A quadcopter's cooling fan blows upward through the deck of its cover, and the crown is the cap that keeps rain off the fan yet lets its air out toward the tail. In mm from the ground under the body's middle (z up, tail to +y), it stands on the deck at z = 53 inside an edge that rises to z = 54.2 and runs 1.85 outside the curve through (0, 50.7), (19, 49.2), (27.8, 46.9), (35.1, 42.3), (41.7, 29.2), (38.4, 13.8) and (34.7, 0), mirrored about both axes; at the tail the edge has a gutter 6 wide. The fan is 30 square, with its top at z = 57 and two screw heads up to z = 58.4, a kerb on the deck, 34 square outside and up to z = 55.5, keeps water out of the fan's opening, the air is up to 35 °C outside, and 2,000 crowns are needed a year.

The crown carries only wind and handling, so a moulded polycarbonate shell about 1.2 mm thick is enough. It domes up to z = 61.5, with its underside at 60.25, which leaves the air up to 3.2 mm above the fan to turn toward the tail.

Nine slots, about 2 mm wide and 16.4 mm long, open the rear slope, about 290 mm² in plan. They begin at y = 30, 15 mm behind the fan's edge, so rain that falls through them lands on the deck and not on the blades. All of them run straight up, so the mould needs no slide. The ribs between them are about 1.5 mm wide.

A notch just under 6 mm wide at the back lines up with the gutter and lets the water out. The foot is a flat ring about 2 to 3.2 mm wide, which gives adhesive an area to hold, and it has 0.1 mm of play inside the cover's edge.

CAD program (FreeCAD, mm):

```python
"""Crown."""

import math
import FreeCAD as App
import Part
from FreeCAD import Vector

DRAFT = 1
PLAN = [(0, 66, 0), (13, 65.5, 13), (26, 64, 26), (38, 61, 38), (48, 55, 48), (54.5, 47, 54), (57, 38, 57),
        (56, 28, 58), (52.5, 18, 58), (49, 9, 58), (47.5, 0, 58)]
HALF_WIDTH, HALF_LENGTH = 57, 66
CROWN_SEAT = 53
CROWN_EDGE = 54.2
CROWN_TOP = 61.5
CROWN_INSET, CROWN_OPENING = 15.3, 18
CROWN = [(CROWN_EDGE, 1.7, CROWN_INSET), (56.8, 1.7, 20.5, 0.1), (59.2, 1.6, 28.5, 0.4), (60.8, 1.2, 39, 0.8), (CROWN_TOP, 0.5, 51, 1)]
CROWN_ROOM = [(CROWN_SEAT + 1, 1.7, CROWN_OPENING), (55.7, 1.7, 21.2, 0.1), (57.95, 1.6, 28.8, 0.4), (59.55, 1.2, 39, 0.8), (60.25, 0.5, 51, 1)]
OUTLETS, OUTLET_PITCH, OUTLET_WIDTH, OUTLET_Y, DRAIN_WIDTH = 9, 3.5, 2.1, (30, 46.5), 6


def outline(z, offset=0, inset=0, filled=0):
    """The body's outline at height z, scaled in by inset and then moved out by offset."""
    quarter = [(x + (full - x) * filled, y) for x, y, full in PLAN]
    half = quarter + [(x, -y) for x, y in quarter[-2::-1]]
    ring = [Vector(x * (1 - inset / HALF_WIDTH), y * (1 - inset / HALF_LENGTH), z) for x, y in half + [(-x, y) for x, y in half[-2:0:-1]]]
    outward = [Vector(0, 0, 1).cross(ring[(k + 1) % len(ring)] - ring[k - 1]).normalize() for k in range(len(ring))]
    curve = Part.BSplineCurve()
    curve.interpolate(Points=[p + n * offset for p, n in zip(ring, outward)], PeriodicFlag=True,
                      Parameters=[float(k) for k in range(len(ring) + 1)])
    return Part.Wire([curve.toShape()])


def layers(rows):
    """A smooth solid through the outlines of these rows."""
    return Part.makeLoft([outline(*row) for row in rows], True, len(rows) == 2, False, 8)


def rounded(corners, r):
    """A closed polygon with square corners, each rounded to radius r."""
    edges = []
    for k, corner in enumerate(corners):
        following = corners[(k + 1) % len(corners)]
        before = (corners[k - 1] - corner).normalize() * r
        after = (following - corner).normalize() * r
        middle = corner + (before + after) * (1 - math.sqrt(0.5))
        edges.append(Part.Arc(corner + before, middle, corner + after).toShape())
        edges.append(Part.LineSegment(corner + after, following - after).toShape())
    return Part.Wire(edges)


def block(x, y, z, draft=DRAFT, r=0):
    """A rib, pad or window: x and y hold at its root z[0], and it narrows toward z[1]."""
    wires = []
    for level, less in ((z[0], 0), (z[1], abs(z[1] - z[0]) * math.tan(math.radians(draft)))):
        corners = [Vector(x[i] + (less, -less)[i], y[j] + (less, -less)[j], level) for i, j in ((0, 0), (1, 0), (1, 1), (0, 1))]
        wires.append(rounded(corners, r - less) if r else Part.makePolygon(corners + corners[:1]))
    return Part.makeLoft(wires, True, True)


def about(middle, size):
    return middle - size / 2, middle + size / 2


def drain(z):
    """The gutter by which rain that the outlets let in leaves the deck."""
    return block(about(0, DRAIN_WIDTH), (OUTLET_Y[1] + 2, HALF_LENGTH), z)


crown = layers([(CROWN_SEAT, 1.75, CROWN_INSET), CROWN[0]]).fuse(layers(CROWN))
room = layers([(CROWN_SEAT - 1, 1.8, CROWN_OPENING), CROWN_ROOM[0]]).fuse(layers(CROWN_ROOM))
crown = crown.cut(room)

# Air outlets on the rear slope, and the drain
through = (CROWN_TOP, CROWN_SEAT - 1)
for k in range(OUTLETS):
    x = (k - (OUTLETS - 1) / 2) * OUTLET_PITCH
    crown = crown.cut(block(about(x, OUTLET_WIDTH), OUTLET_Y, through, 0.6, r=0.8))
crown = crown.cut(drain(through))

result = crown
Part.show(result)
```
